We need 2,000 upright shafts a year for the stirrer in a table tennis ball hopper. Heights are from the top face of the upper bush: two plain bushes of 8 mm bore carry the shaft, and the lower one's bottom face is at -86.5. A bevel gear below drives it; the gear's D-shaped bore, 8.04 mm with its flat 2.95 mm from the axis, runs from -105.6 to -91.1, and the gear's hub ends at -86.9. An M3 set screw in the gear, at -96.1, presses on the shaft's flat and fixes the gear to the shaft. A bent 2.5 mm wire must be held crosswise at +63, removable from above, and reaches 44 mm out among the balls, where its end turns up to +77. The shaft turns at 30 rpm, and with the motor at full torque it carries 0.56 N m. It must not lift or drop by more than half a millimetre, and it runs dry, indoors.

At full torque the wire's tip pushes with 0.56 / 0.044 = 13 N, up to 77 mm above the upper bush. The shaft is bright 303 stainless bar of 7.94 mm, which runs in the 8 mm bushes as it comes, so only the ends and the groove are turned.

A clip in a 6 mm groove rests on the upper bush and carries the shaft. Upward, the gear's hub meets the lower bush after 0.4 mm. The groove is the weakest section: 13 x 77 / 21.2 = 47 MPa in bending, low for this steel.

The milled flat, 2.9 mm from the axis, starts at the lower end and ends 0.6 mm above the gear's flat bore, so the gear seats fully. The wire passes through a 2.6 mm cross hole, 7 mm below the top. An M4 thread from the end face meets that hole, and a set screw in it clamps the wire from above.

The part in build123d (millimetres):

```python
"""Stirrer shaft, upright. z = 0 lies 116.12 mm below the top face of the upper bush, at the height of the motor's axis."""

import math
from build123d import *

DRAFT = 1
SHAFT = 7.938
SHAFT_FLAT = 2.9
BUSH_FLANGE = 2
CLIP_GROOVE, CLIP_SLOT = 6, 0.75  # DIN 6799 size 6
NECK_X = 188
STIRRER_X = 128
STAR_R = 40
STAR_AT = (NECK_X - STAR_R, 108)
FEED_M = 1.5
DRIVE_TEETH = 28
FEED_TEETH = 70
FEED_SPAN = FEED_M * (DRIVE_TEETH + FEED_TEETH) / 2 + 0.15  # between the axes of two spur gears in the drive, with 0.15 for play
FEED_LINE = math.degrees(math.acos((STIRRER_X - STAR_AT[0]) / FEED_SPAN))  # direction from the driven spur gear to the motor's, in degrees
DRIVE_AT = (STIRRER_X, STAR_AT[1] + FEED_SPAN * math.sin(math.radians(FEED_LINE)))
STIRRER_SEAT = (10.5, 25)
STIRRER_TOP = 293
BAR_H = 358
BAR_D = 2.5
HERE = [(0, 0)]


def level(z):
    return Plane.XY.offset(z)


def end(x):
    return Plane.YZ.offset(x)


def rect(x0, x1, y0, y1, r=0):
    return [(x0, y0, r), (x1, y0, r), (x1, y1, r), (x0, y1, r)]


def outline(corners, inset=0):
    """A sketch through corners (x, y, radius), counter-clockwise, with every edge moved in by inset."""
    points, runs = [Vector(c[0], c[1]) for c in corners], []
    for k, (p, c) in enumerate(zip(points, corners)):
        a, b = (p - points[k - 1]).normalized(), (points[(k + 1) % len(points)] - p).normalized()
        turn = math.atan2(a.cross(b).Z, a.dot(b))
        inward, hand = Vector(-a.Y - b.Y, a.X + b.X).normalized(), math.copysign(1, turn)
        p = p + inward * (inset / math.cos(turn / 2))
        r = max(c[2] - hand * inset, 0.3) if len(c) > 2 and c[2] else 0
        reach = r * math.tan(abs(turn) / 2)
        runs.append((p - a * reach, p + inward * (hand * r * (1 / math.cos(turn / 2) - 1)), p + b * reach))
    edges = []
    for before, (start, middle, stop) in zip([runs[-1], *runs], runs):
        if (start - before[2]).length > 1e-5:
            edges.append(Edge.make_line(before[2], start))
        if (stop - start).length > 1e-5:
            edges.append(Edge.make_three_point_arc(start, middle, stop))
    return Face(Wire(edges))


def drawn(plane, corners, height, draft, inset=0, edge=0):
    """An extrusion that narrows by its draft; edge rounds its far rim."""
    root, tip = plane * outline(corners, inset), plane.offset(height) * outline(corners, inset + abs(height) * math.tan(math.radians(draft)))
    solid = Solid.make_loft([root.outer_wire(), tip.outer_wire()], ruled=True) if draft else Solid.extrude(root, plane.z_dir * height)
    rim = [e for e in solid.edges() if abs(plane.to_local_coords(e @ 0.5).Z - height) < 1e-4]
    return solid.fillet(edge, rim) if edge > 0 else solid


def pad(plane, corners, height, draft=DRAFT, inset=0, edge=0, mode=Mode.ADD):
    add(drawn(plane, corners, height, draft, inset, edge), mode=mode)


def pocket(plane, corners, depth, draft=DRAFT, inset=0, edge=0):
    pad(plane, corners, depth, draft, inset, edge, Mode.SUBTRACT)


def boss(plane, spots, d, height, draft=DRAFT, mode=Mode.ADD):
    """Round features that narrow by their draft on their way from the plane."""
    axes = [Plane(plane.from_local_coords(spot[:2]), plane.x_dir, plane.z_dir * math.copysign(1, height)) for spot in spots]
    tip = d / 2 - abs(height) * math.tan(math.radians(draft))
    add([Solid.make_cone(d / 2, tip, abs(height), axis) if draft else Solid.make_cylinder(d / 2, abs(height), axis) for axis in axes], mode=mode)


def hole(plane, spots, d, depth, draft=0):
    boss(plane, spots, d, depth, draft, Mode.SUBTRACT)


def spin(plane, profile, spot=(0, 0), mode=Mode.ADD):
    """Revolves corners (radius, height) about the plane's normal."""
    origin = plane.from_local_coords(spot)
    revolve(Plane(origin, plane.x_dir, -plane.y_dir) * outline(profile), Axis(origin, plane.z_dir), mode=mode)


def shaft_profile(z0, z1, grooves):
    r, corners = SHAFT / 2, []
    for z in grooves:
        corners += [(r, z), (CLIP_GROOVE / 2, z), (CLIP_GROOVE / 2, z + CLIP_SLOT), (r, z + CLIP_SLOT)]
    return [(0, z0), (r - 0.4, z0), (r, z0 + 0.4), *corners, (r, z1 - 0.4), (r - 0.4, z1), (0, z1)]


STIRRER_SHAFT, STIRRER_GROOVE = (STIRRER_SEAT[0], BAR_H + 7 - DRIVE_AT[1]), STIRRER_TOP + BUSH_FLANGE - DRIVE_AT[1]
STIRRER_FLAT, BAR_AT, BAR_PILOT = (STIRRER_SHAFT[0], STIRRER_SEAT[1] + 0.6), BAR_H - DRIVE_AT[1], 4

with BuildPart() as shaft:
    spin(level(0), shaft_profile(*STIRRER_SHAFT, [STIRRER_GROOVE]))
    pocket(end(SHAFT_FLAT), rect(-SHAFT, SHAFT, *STIRRER_FLAT), 2, 0)
    hole(end(-SHAFT), [(0, BAR_AT)], BAR_D + 0.1, 2 * SHAFT)
    hole(level(STIRRER_SHAFT[1]), HERE, 4, BAR_AT - STIRRER_SHAFT[1])
    hole(level(BAR_AT), HERE, 3.3, -BAR_PILOT)

result = shaft.part
```
